Two of these carry a crawler's hull, and both tracks swing on them. Coordinates are across from the centre line and up from the floor, in mm; both sides are alike.

- Track pivots: shoulder screws, 8 mm with an M6 end, at 16 / 114. The arms lie on the outer face.
- An M8 screw clamps each arm with 9.4 kN, 22 mm from the pivot and 18° outward from plumb. It is loosened for every new pipe.
- A 5 mm index pin, 39 mm below the pivot, must find 0, 12, 24 and 36° outward.
- Hull: its V-shaped underside starts at 0 / 126 and rises at 45°. It has screw holes 48 and 70 mm up each slope, and can be slotted at the keel.
- Electronics box inside the hull: underside at 166, M5 screws at ±10.
- Spine on the inner face: two M5 screws at 0 / 106.5 and 0 / 118.

Each saddle holds 22 N m per track, in silty water. A sideways skid can bring 32 N m, and the angle may slip then. 100 a year.

One plate of 6061-T6, 18 mm thick, can hold every one of these points in a single plane, so it is milled to outline and hard anodised.

Each pivot's shoulder stands 6 mm deep in an 8 mm seat, with the M6 thread behind it. The seat takes the side load, not the thread's neck.

The clamp holds 9,400 × 0.15 × 0.022 = 31 N m against 22, and slips just short of the skid's 32. Since it is loosened so often, it screws into a stainless insert in a 12 mm hole and not into aluminium.

The lower part widens to 90 mm to take the four index holes of 5.1 mm on each side; the outermost keeps 3.5 mm of wall. Above it, a 52 mm waist branches into two arms, 10 mm thick, which lie along the hull's slopes and are tapped M5.

A 32 mm post passes through the keel to 166 and carries the box directly, so its weight does not rest on thin sheet. The spine's screw heads are sunk 11.5 mm, clear of the arms.

CAD program (build123d, mm):

```python
"""Saddle. The product's y (across from the centre line) and z (up from the floor) are drawn as x and y; the program's own z = 0 is the face toward the spine."""

import functools
import math
from build123d import *

PITCH = {2: 0.4, 3: 0.5, 4: 0.7, 5: 0.8, 6: 1, 8: 1, 10: 1, 12: 1.5, 16: 1.5}  # from M8 they are fine
CLEAR = {2: 2.4, 3: 3.4, 4: 4.5, 5: 5.5, 6: 6.6}
THREAD_DEPTH = {2: 7, 3: 6, 4: 9.5, 5: 11, 6: 12}
DRILL_POINT = 118
CANT, CANT_STEPS = 36, 3  # at 12, 24 and 36 degrees the treads stand square in pipes of 1100, 660 and 500
PIVOT = (16, 114)
PIVOT_D = 8
PIVOT_SEAT = 6
CANT_SCREW_R = 22
CANT_SCREW_OUT = 18
INSERT_D = 12
INDEX_R = 39
INDEX_HOLE = 5.1
SADDLE_T = 18
SADDLE_HEEL = (26, 68)
SADDLE_HIP = (45, 78, 96)
SADDLE_WAIST = (26, 104)
SADDLE_ARM, SADDLE_REACH, SADDLE_SCREWS, SADDLE_POST, SADDLE_NOTCH = 10, 80, (48, 70), 16, 151
SPINE_SCREWS = (106.5, 118)
KEEL_Z = 126
FLANK_ANGLE = 45
BOX_Z = 166
FOOT_SCREW_Y = 10
X, Y, Z = Vector(1, 0, 0), Vector(0, 1, 0), Vector(0, 0, 1)


def sin(angle):
    return math.sin(math.radians(angle))


def cos(angle):
    return math.cos(math.radians(angle))


def at(origin, way=Z, x_dir=None):
    """A place whose z axis points along way."""
    return Location(Plane(origin, x_dir or (Y if abs(Vector(way).X) > 0.9 else X), way))


def tap_drill(d):
    return round(d - PITCH[d], 2)


def drill_depth(d, depth):
    return depth + 2 * PITCH[d]


def section_of(points):
    """The half section of a round piece, from (diameter, z) points."""
    with BuildSketch(Plane.XZ) as half:
        Polygon(*[(d / 2, z) for d, z in points], align=None)
    return half.sketch


@functools.cache
def tapped(d, depth=None):
    """What drill and tap take out of a blind hole, downward from z = 0."""
    depth, core = depth or THREAD_DEPTH[d], tap_drill(d)
    bottom = drill_depth(d, depth)
    with BuildPart() as hole:
        revolve(section_of([(0, 0), (d, 0), (d, -depth), (core, -depth), (core, -bottom), (0, -bottom - core / 2 / math.tan(math.radians(DRILL_POINT / 2)))]), Axis.Z)
    return hole.part


def corners(sketch, *points):
    return [sketch.vertices().sort_by_distance(p)[0] for p in points]


def flank_point(along, out=0):
    """(y, z) on the left slope of the hull's underside: so far from the keel, and so far outside the hull."""
    return along * cos(FLANK_ANGLE) + out * sin(FLANK_ANGLE), KEEL_Z + along * sin(FLANK_ANGLE) - out * cos(FLANK_ANGLE)


def about_pivot(r, angle):
    """(y, z) so far from the left pivot, swung so far outward from the plumb line."""
    return PIVOT[0] + r * sin(angle), PIVOT[1] - r * cos(angle)


CANT_SCREW, INDEX_HOLES = about_pivot(CANT_SCREW_R, CANT_SCREW_OUT), [about_pivot(INDEX_R, CANT * k / CANT_STEPS) for k in range(CANT_STEPS + 1)]
SADDLE_SINK = (9.5, 11.5)

armpit = (SADDLE_WAIST[0], flank_point((SADDLE_WAIST[0] - SADDLE_ARM * sin(FLANK_ANGLE)) / cos(FLANK_ANGLE), SADDLE_ARM)[1])
notch = (SADDLE_NOTCH - KEEL_Z) / math.tan(math.radians(FLANK_ANGLE)), SADDLE_NOTCH
with BuildPart() as saddle:
    with BuildSketch() as side:
        edge, root = [SADDLE_HEEL, SADDLE_HIP[:2], SADDLE_HIP[::2], SADDLE_WAIST, armpit, flank_point(SADDLE_REACH, SADDLE_ARM)], (SADDLE_POST, SADDLE_NOTCH)
        Polygon((0, SADDLE_HEEL[1]), *edge, flank_point(SADDLE_REACH), notch, root, (SADDLE_POST, BOX_Z), (0, BOX_Z), align=None)
        fillet(corners(side, *edge), 7)
        fillet(corners(side, root, notch), 5)
        with Locations(CANT_SCREW):
            Circle(INSERT_D / 2, mode=Mode.SUBTRACT)
        with Locations(*INDEX_HOLES):
            Circle(INDEX_HOLE / 2, mode=Mode.SUBTRACT)
        mirror(about=Plane.YZ)
    extrude(amount=SADDLE_T)
    with Locations(*[(way * PIVOT[0], PIVOT[1], SADDLE_T) for way in (-1, 1)]):
        CounterBoreHole(6 / 2, PIVOT_D / 2, PIVOT_SEAT)
        CounterSinkHole(6 / 2, PIVOT_D / 2 + 0.3, counter_sink_angle=90)
    with Locations(*[(0, z, SADDLE_T) for z in SPINE_SCREWS]):
        CounterBoreHole(CLEAR[5] / 2, SADDLE_SINK[0] / 2, SADDLE_SINK[1])
    with Locations(*[at((way * FOOT_SCREW_Y, BOX_Z, SADDLE_T / 2), Y) for way in (-1, 1)]):
        add(tapped(5), mode=Mode.SUBTRACT)
    with Locations(*[at((way * y, z, SADDLE_T / 2), (-way * sin(FLANK_ANGLE), cos(FLANK_ANGLE), 0), Z) for y, z in map(flank_point, SADDLE_SCREWS) for way in (-1, 1)]):
        Hole(5 / 2, SADDLE_ARM)

result = saddle.part
```
